Ninety times a year we need the piece that ties a ball joint to a simulator's cockpit. Seen from the ball's centre, a steel wall stands 62 mm away, with clearance holes for M6 screws 45 mm to each side and 12 above and below. Ball and spacers form a stack 75.9 mm long on an M12 x 100 socket screw, which must clamp them from both ends. Between them a head 48 mm wide and 50 deep, reaching 25 above and 41 below the ball, tilts 25 degrees each way; its upper corners sweep a radius of 33 mm. The joint's peak load is 3,200 N, upward. The cockpit is set on from above, and the screw goes in from one side.

It is a U milled from 6061 aluminium in three set-ups, the last of which makes both pin holes in line.

The cheeks stand 76 mm apart. That lets the stack slide in, and the screw draws the last 0.1 mm shut. At 25 degrees the head's side still clears them by about 1 mm. The throat is 42 mm behind the ball, 9 more than the head's upper corners sweep; lower down, the head's tilted back comes within about 4 mm of it.

Each cheek is 14 mm thick and 44 high. Half the load at 42 mm from the throat bends it with only about 15 MPa. One cheek has a 12.5 mm hole and a 4 mm deep seat for the screw's head, the other is tapped M12 right through, so no loose nut is needed.

The four M6 threads lie behind the cheeks, where there is metal for 17 mm of thread. The load's 62 mm lever pulls on the lower two with about 2.7 kN each.

CAD program (CadQuery, mm):

```python
"""Joint fork."""

import math
import cadquery as cq

BOTH = (-1, 1)
PITCH = {3: 0.5, 4: 0.7, 5: 0.8, 6: 1, 8: 1.25, 10: 1.5, 12: 1.75}
RUN_OUT = 2.5  # pitches of drilled hole under a blind thread


def tan(degrees):
    return math.tan(math.radians(degrees))


FORK_GAP, FORK_W, FORK_R, FORK_THROAT, FORK_BACK = 76, 104, 22, 42, 62  # the back keeps the cockpit's steel wall 25 from the column under the ball, for fingers
FORK_HOLE, FORK_HEAD, FORK_SINK, FORK_TAP, FORK_NOSE = 12.5, 20, 4, 17, 8.5  # hole for the pin and seat of its head, depth of the M6 threads, radius in the throat
FORK_SCREWS = [(s * (FORK_W + FORK_GAP) / 4, FORK_BACK, t * 12) for s in BOTH for t in BOTH]


def core(d):
    """The tapping drill."""
    return round(d - PITCH[d] + 0.01, 1)


def tapped(d, depth):
    """A blind tapped hole down from y = 0, with its drilled run-out and point."""
    r, end = core(d) / 2, depth + RUN_OUT * PITCH[d]
    return (
        cq.Workplane("XY")
        .polyline([(0, 0), (0, -end - r * tan(31)), (r, -end), (r, -depth), (d / 2, -depth), (d / 2, 0)])
        .close()
        .revolve(360, (0, 0, 0), (0, 1, 0))
    )


gap = (
    cq.Workplane("XY", origin=(0, -FORK_R, 0))
    .box(FORK_GAP, FORK_THROAT + FORK_R, 2 * FORK_R, centered=(True, False, True))
    .edges("|Z and >Y")
    .fillet(FORK_NOSE)
)

fork = (
    cq.Workplane("XY", origin=(0, -FORK_R, 0))
    .box(FORK_W, FORK_BACK + FORK_R, 2 * FORK_R, centered=(True, False, True))
    .cut(gap)
    .edges("|Z and <Y")
    .chamfer(1)
)
fork = (
    fork.copyWorkplane(cq.Workplane("YZ", origin=(FORK_W / 2, 0, 0)))
    .pushPoints([(0, 0)])
    .cboreHole(FORK_HOLE, FORK_HEAD, FORK_SINK, depth=FORK_W / 2)
)
fork = fork.cut(cq.Workplane("YZ", origin=(-FORK_W / 2, 0, 0)).circle(6).extrude(FORK_W / 2))  # M12

screw = tapped(6, FORK_TAP)
for point in FORK_SCREWS:
    fork = fork.cut(screw.translate(point))

result = fork
```
